Each flank of our robot vacuum has an opening that needs a cover. On the left, fan exhaust leaves through it; on the right, a 28 mm loudspeaker sits behind it, within 3 mm of its centre. One piece must fit both sides.

The flank is a near-upright round wall of 168 mm radius at the opening's mid-height, leaning in by 1 degree. The opening is a rebate 73 mm wide, 47 mm high and 2 mm deep, with 3 mm corners and ends that splay outward by 22 degrees. A 2 mm ledge runs round behind it. From the opening's centre, the exhaust duct's mouth spans 12 mm forward to 24.5 mm back, and 17 mm up and down. Let the air out freely, keep fingers away from the fan, and stay flush with the wall. Make 200,000 a year.

One piece for both sides means it must be symmetrical left to right. I mould it in PC-ABS, pulled square to its face, so that the cavity forms every groove and slot without a slide. With straight walls there, the plate would cling to the cavity, so they open outward by 1 degree a side. A slot is 2.4 mm high at its narrowest, at the back of its outer ends, and up to 2.55 mm at the face.

It is a curved plate 2 mm thick that follows the wall, with 0.15 mm of play round its edge. Nine level grooves, about 2.5 mm high at 5.15 mm pitch and up to 1.1 mm deep, run across 61 mm. The middle seven are open over a width of 47 mm; together they are 33 mm high, which matches the duct's mouth. Two upright ribs 1.7 mm wide tie the bars together. At the plate's back, the slots open 43.5 × 2.45 × 7 = 746 mm² in all, of which about 580 mm² lies in front of the duct. A 2.5 mm slot keeps fingers out. The outer two grooves stay closed and carry the pattern to the edge.

CAD program (CadQuery, mm):

```python
"""Grille. The origin lies on the round wall's axis, at floor level; z points up. The grille faces -y, and the opening's centre is at z = 46."""

import math
import cadquery as cq

BODY_R = 168.5  # at the lower edge
BODY_LEAN = 1
SKIRT_Z = 19.5  # lower edge of bumper and flanks
RIM_Z = 78
GRILLE_ANGLE = 110  # from the nose
GRILLE_W, GRILLE_Z, GRILLE_T = 73, (22.5, 69.5), 2
GROOVES, GROOVE_PITCH, GROOVE_H, GROOVE_L, GROOVE_DEEP = 9, 5.15, 2.4, 64, 1.1
SLOT_L, SLOT_RIB_X, SLOT_RIB = 47, 13.8, 1.8
GROOVE_DRAFT = 1  # a side, on the walls of grooves and slots: the cavity forms them


def tan(degrees):
    return math.tan(math.radians(degrees))


def body_r(z):
    return BODY_R - (z - SKIRT_Z) * tan(BODY_LEAN)


def body_band(outer, inner, z0=SKIRT_Z, z1=RIM_Z):
    """A ring between two depths under the body's outer face."""
    corners = [(body_r(z0) - outer, z0), (body_r(z1) - outer, z1), (body_r(z1) - inner, z1), (body_r(z0) - inner, z0)]
    return cq.Workplane("XZ").polyline(corners).close().revolve(360, (0, 0, 0), (0, 1, 0))


def outward(x0, x1, heights, start=164, end=175):
    """Openings from x0 to x1 at the given heights, from just behind the slots' ends out through the plate; they widen on the way by the draft."""
    grow = 2 * (end - start) * tan(GROOVE_DRAFT)
    return (
        cq.Workplane("ZX", origin=(0, -end, 0))
        .pushPoints([(z, (x0 + x1) / 2) for z in heights])
        .rect(GROOVE_H + grow, x1 - x0 + grow)
        .extrude(end - start, taper=GROOVE_DRAFT)
    )


def grille_opening(by=0):
    """The opening in the flank, drawn in by that much all round; its ends splay outward by 22 degrees."""
    edge = math.sqrt(body_r(middle) ** 2 - (GRILLE_W / 2) ** 2)
    sections = [
        cq.Sketch()
        .rect(GRILLE_W + 2 * out * tan(GRILLE_ANGLE - 88) - 2 * by, GRILLE_Z[1] - GRILLE_Z[0] - 2 * by)
        .vertices()
        .fillet(3)
        .moved(cq.Location(cq.Vector(0, 0, edge + out)))
        for out in (-10, 10)
    ]
    return cq.Workplane("XZ", origin=(0, 0, middle)).placeSketch(*sections).loft(ruled=True)


middle = sum(GRILLE_Z) / 2
rows = [middle + (k - (GROOVES - 1) / 2) * GROOVE_PITCH for k in range(GROOVES)]
spans = [(-SLOT_L / 2, -SLOT_RIB_X - SLOT_RIB / 2), (-SLOT_RIB_X + SLOT_RIB / 2, SLOT_RIB_X - SLOT_RIB / 2), (SLOT_RIB_X + SLOT_RIB / 2, SLOT_L / 2)]

grille = body_band(0, GRILLE_T).intersect(grille_opening(0.15))

for z in rows:  # grooves that run out at both ends
    x = GROOVE_L / 2
    y = -math.sqrt(body_r(z) ** 2 - x**2) - 0.1
    groove = (
        cq.Workplane("XY", origin=(0, 0, z))
        .moveTo(-x, y)
        .threePointArc((0, GROOVE_DEEP - body_r(z)), (x, y))
        .lineTo(x, -180)
        .lineTo(-x, -180)
        .close()
        .extrude(GROOVE_H, both=True)
    )
    grille = grille.cut(groove.intersect(outward(-GRILLE_W / 2, GRILLE_W / 2, [z])))

for a, b in spans:
    grille = grille.cut(outward(a, b, rows[1:-1]))

result = grille
```
